When a lift armchair is parked, the rear of its seat frame must stand firmly on the two lift arms below. Design the post that reaches down from the frame to an adjustable foot.

The frame's rear member is a 30 mm square steel tube with a level underside. The arm's flat top slopes down forward by 3.1° and lies 78.4 mm below the tube, measured square to the arm. The bought levelling foot has a base 20 mm across and 8 mm high, and an M8 stem 30 mm long with a 4 mm locknut, 13 mm across flats. It must stand flat on the arm and be adjustable both ways after the frame is fitted.

Load is 2 kN in compression, bumps included. 400 a year.

The foot stands flat only if the post is square to the arm, so the post leans with it and its upper end is sawn at 3.1° to meet the level tube, where it is welded.

A length of 60 mm leaves 78.4 - 8 - 60 = 10.4 mm between post and foot. The 4 mm locknut takes part of that, and the rest is adjustment. The M8 thread is 30 mm deep, so about 20 mm of stem is engaged as set and the foot can still be screwed further in.

Load hardly matters: 16 mm round bar tapped M8 keeps 151 mm², which gives 13 MPa. Mild steel is ample. The diameter leaves 4 mm of wall round the thread and a face for the locknut to bear on.

CAD program (build123d, mm):

```python
"""Rear rest."""

import math
from build123d import *

ON = (Align.CENTER, Align.CENTER, Align.MIN)


def polar(centre, radius, angle):
    return centre[0] + radius * math.cos(math.radians(angle)), centre[1] + radius * math.sin(math.radians(angle))


def bearing_of(a, b):
    return math.degrees(math.atan2(b[1] - a[1], b[0] - a[0]))


def inner(frame, point):
    """x and z in a side-view frame's own coordinates."""
    return polar((0, 0), math.dist(frame[0], point), bearing_of(frame[0], point) - frame[1])


UPPER_PIVOT = (158, 222)
UPPER_END = (565, 200)
UPPER_ARM = (UPPER_PIVOT, bearing_of(UPPER_PIVOT, UPPER_END))
ARM_H = 25
FRAME_TUBE = 30
REAR_TUBE = (252, 323)
REAR_REST, REAR_REST_D, REST_FOOT, REST_ADJUST = inner(UPPER_ARM, (REAR_TUBE[0], REAR_TUBE[1] - FRAME_TUBE / 2)), 16, (20, 8, 30), 10
REAR_REST_L = round(REAR_REST[1] - ARM_H / 2 - REST_FOOT[1] - REST_ADJUST)
REST_THREAD = ((0, 0, -REAR_REST_L), (0, 0, 1), 8, REST_FOOT[2])  # tapped M8

with BuildPart() as part:
    with Locations(REST_THREAD[0]):
        Cylinder(REAR_REST_D / 2, 2 * REAR_REST_L, align=ON)
        Cylinder(REST_THREAD[2] / 2, REST_THREAD[3], align=ON, mode=Mode.SUBTRACT)
    split(bisect_by=Plane.XY.rotated((0, UPPER_ARM[1], 0)), keep=Keep.BOTTOM)

result = part.part
```
